Please design the top cover of a low warehouse robot, 3,000 a year. Datum: turntable axis and floor, x forward.

- A 786 mm turntable turns and rises through it; its carrying face is 275 mm high, and the cover stays below that.
- Black end covers, flush with yours, begin on top at radius 499 mm, with straight sides at y = ±400 and 40 mm corners. On the flanks they begin at x = ±209 at 85 mm height, raked outward by 22°, up to 234.5 mm, where their corner has a 20 mm radius.
- Side skirts stand with their outer face at y = ±409.9, up to 84 mm height; cover their upper part. The hem along their lower edge stands out to y = ±413.9, up to 54 mm height; stay clear of it.
- M5 threads wait at x = ±172, 71 mm high, on both flanks.
- Supports lie under the inner edge (radius 398 to 401) and under the end seams. At front and rear the inner ones have their top at 260.3 mm up to 50° either side of the x axis, and at 256 mm from there to 78°; beside the flanks there are none.

Someone may tread on it: 800 N on a heel. Indoors, -10 to 45 °C, occasional spills.

This is nearly a metre of thin skin. At 3,000 a year a one-sided form pays where an injection mould of that size would not, so I vacuum-form it in ABS and rout the edges. The wall is 3.5 mm. ABS gives under a heel and springs back; I expect about 8 mm of sink, to be tested.

The flanks lean in by 3°, which lets the sheet leave its form, and a 20 mm radius joins them to the shoulder. The shoulder falls 6.6° toward the ends and 30° toward the flanks, so spills run off.

The opening is 792 mm, 3 mm clear of the turntable all round. Edges stop 0.8 mm short of the end covers. The flanks reach down to 56 mm and so lap 28 mm over the skirts. Holes of 6.6 mm give the M5 screws 0.8 mm of play each way, and a 12 mm spot face gives each head a flat seat on the leaning wall.

The part in FreeCAD (millimetres):

```python
"""Shell."""

import math
import FreeCAD as App
import Part
from FreeCAD import Vector


def sin(angle):
    return math.sin(math.radians(angle))


def cos(angle):
    return math.cos(math.radians(angle))


def tan(angle):
    return math.tan(math.radians(angle))


def polar(r, angle, about=(0, 0)):
    return about[0] + r * cos(angle), about[1] + r * sin(angle)


def four(x, y):
    return [(x, y), (-x, y), (-x, -y), (x, -y)]


WIDTH, HEIGHT = 830, 275
WALL, LEAN, BLEND, SEAM = 3.5, 3, 20, 0.8  # formed wall, lean of the sides, radius round the flanks, gap between covers
END_R, PANEL_Z = 530, 85  # the end panels' lower edge
CREASE, CREASE_Z = (522.5, 500), 229  # half axes of the 45 degree chamfer at the height of its crease
RIM_R, RIM_Z = 396, 265  # the shell's opening for the turntable
SHOULDER = (6.6, 30)  # slope of the shoulder toward the ends and toward the flanks
SEAM_R, SEAM_Y, SEAM_CORNER = 499, 400, 40  # the end panels' upper edge, from above
PANEL_X, PANEL_RAKE, PANEL_TOP, PANEL_CORNER = 209, 22, 234.5, 20  # their raked edge on the flank, and its upper corner
TAB_Z, TAB_CORNER = 56, 12  # the flank laps over the skirt
FLANK_SCREW_X, FLANK_SCREW_Z = 172, 71
FLANK_SEAT = (12, 0.4)  # spot face under each flank screw
SKIRT_Z = 42
CLEAR = {3: 3.4, 4: 4.5, 5: 5.5, 6: 6.6, 8: 9, 10: 11}
UP = Vector(0, 0, 1)


def rounded(corners):
    """An upright polygon through (x, z, corner radius)."""
    points = [Vector(x, 0, z) for x, z, r in corners]
    bends = []
    for i, (x, z, r) in enumerate(corners):
        p = points[i]
        if not r:
            bends.append((p,))
            continue
        u = (points[i - 1] - p).normalize()
        v = (points[(i + 1) % len(points)] - p).normalize()
        w = (u + v).normalize()
        half = u.getAngle(v) / 2
        reach = r / math.tan(half)
        bends.append((p + u * reach, p + w * (r / math.sin(half) - r), p + v * reach))
    edges = []
    for i, bend in enumerate(bends):
        edges.append(Part.LineSegment(bends[i - 1][-1], bend[0]).toShape())
        if len(bend) == 3:
            edges.append(Part.Arc(*bend).toShape())
    return Part.Face(Part.Wire(edges))


def end_wall(depth):
    """The round body, depth under its surface."""
    low, high = 30 - depth, RIM_Z + 4 - depth
    r_low, r_high = [END_R - depth - (z - PANEL_Z) * tan(LEAN) for z in (low, high)]
    wall = Part.makeCone(r_low, r_high, high - low, Vector(0, 0, low))
    return wall.rotated(Vector(0, 0, 0), UP, 90)


def skin(depth):
    """The whole body as one solid, depth under its surface: round wall, chamfer, shoulder and two flat flanks."""
    hull = end_wall(depth)

    sections = []
    for z in (20, 280):
        major, minor = [r - depth / cos(45) + CREASE_Z - z for r in CREASE]
        sections.append(Part.Wire(Part.Ellipse(Vector(0, 0, z), major, minor).toShape()))
    hull = hull.common(Part.makeLoft(sections, True, True))

    sections = []
    for z in (20, RIM_Z + 3 - depth):
        rx, ry = [RIM_R + (RIM_Z - z - depth / cos(a)) / tan(a) for a in SHOULDER]
        stretch = App.Matrix()
        stretch.scale(rx, ry, 1)
        sections.append(Part.Wire(Part.makeCircle(1, Vector(0, 0, z))).transformGeometry(stretch))
    hull = hull.common(Part.makeLoft(sections, True, True))

    low = WIDTH / 2 - depth + TAB_Z * tan(LEAN)
    high = low - 300 * tan(LEAN)
    corners = [(-low, 0), (low, 0), (high, 300), (-high, 300), (-low, 0)]
    sides = Part.Face(Part.makePolygon([Vector(-600, y, z) for y, z in corners]))
    hull = hull.common(sides.extrude(Vector(1200, 0, 0)))

    flanks = [f for f in hull.Faces if isinstance(f.Surface, Part.Plane) and abs(f.normalAt(0, 0).y) > 0.9]
    return hull.makeFillet(BLEND - depth, [e for f in flanks for e in f.Edges if e.CenterOfMass.z > SKIRT_Z])


def flank_outline(gap):
    low, high = [PANEL_X - gap + (z - PANEL_Z) * tan(PANEL_RAKE) for z in (TAB_Z, PANEL_TOP + gap)]
    half = [(low, TAB_Z, TAB_CORNER), (high, PANEL_TOP + gap, PANEL_CORNER + gap), (high + 17, PANEL_TOP + gap, 0), (high + 17, HEIGHT, 0)]
    return rounded(half + [(-x, z, r) for x, z, r in half[::-1]])


def crown_outline(gap):
    r, side, corner = SEAM_R - gap, SEAM_Y - gap, SEAM_CORNER - gap
    y = side - corner
    x = math.sqrt((r - corner) ** 2 - y ** 2)
    angle = math.degrees(math.atan2(y, x))
    end_x, end_y = polar(r, angle)
    mid_x, mid_y = polar(corner, (angle + 90) / 2, (x, y))
    half = [
        Part.Arc(Vector(end_x, -end_y, 0), Vector(r, 0, 0), Vector(end_x, end_y, 0)).toShape(),
        Part.Arc(Vector(end_x, end_y, 0), Vector(mid_x, mid_y, 0), Vector(x, side, 0)).toShape(),
        Part.LineSegment(Vector(x, side, 0), Vector(-x, side, 0)).toShape(),
        Part.Arc(Vector(-x, side, 0), Vector(-mid_x, mid_y, 0), Vector(-end_x, end_y, 0)).toShape(),
    ]
    return Part.Face(Part.Wire(half + [e.rotated(Vector(0, 0, 0), UP, 180) for e in half]))


def shell_zone(gap):
    """The room that the shell takes of the skin; the end panels take the rest."""
    flank = flank_outline(gap).translated(Vector(0, -WIDTH, 0)).extrude(Vector(0, 2 * WIDTH, 0))
    crown = crown_outline(gap).translated(Vector(0, 0, PANEL_Z)).extrude(Vector(0, 0, HEIGHT))
    return flank.fuse(crown).removeSplitter()


shell = skin(0).cut(skin(WALL))
shell = shell.common(shell_zone(SEAM))
shell = shell.cut(Part.makeCylinder(RIM_R, HEIGHT))
for x, s in four(FLANK_SCREW_X, 1):
    y = s * (WIDTH / 2 - (FLANK_SCREW_Z - TAB_Z) * tan(LEAN) - FLANK_SEAT[1])
    seat = Vector(x, y, FLANK_SCREW_Z)
    shell = shell.cut(Part.makeCylinder(CLEAR[6] / 2, 2 * WALL, seat, Vector(0, -s, 0)))
    shell = shell.cut(Part.makeCylinder(FLANK_SEAT[0] / 2, WALL, seat, Vector(0, s, 0)))

result = shell
Part.show(result)
```
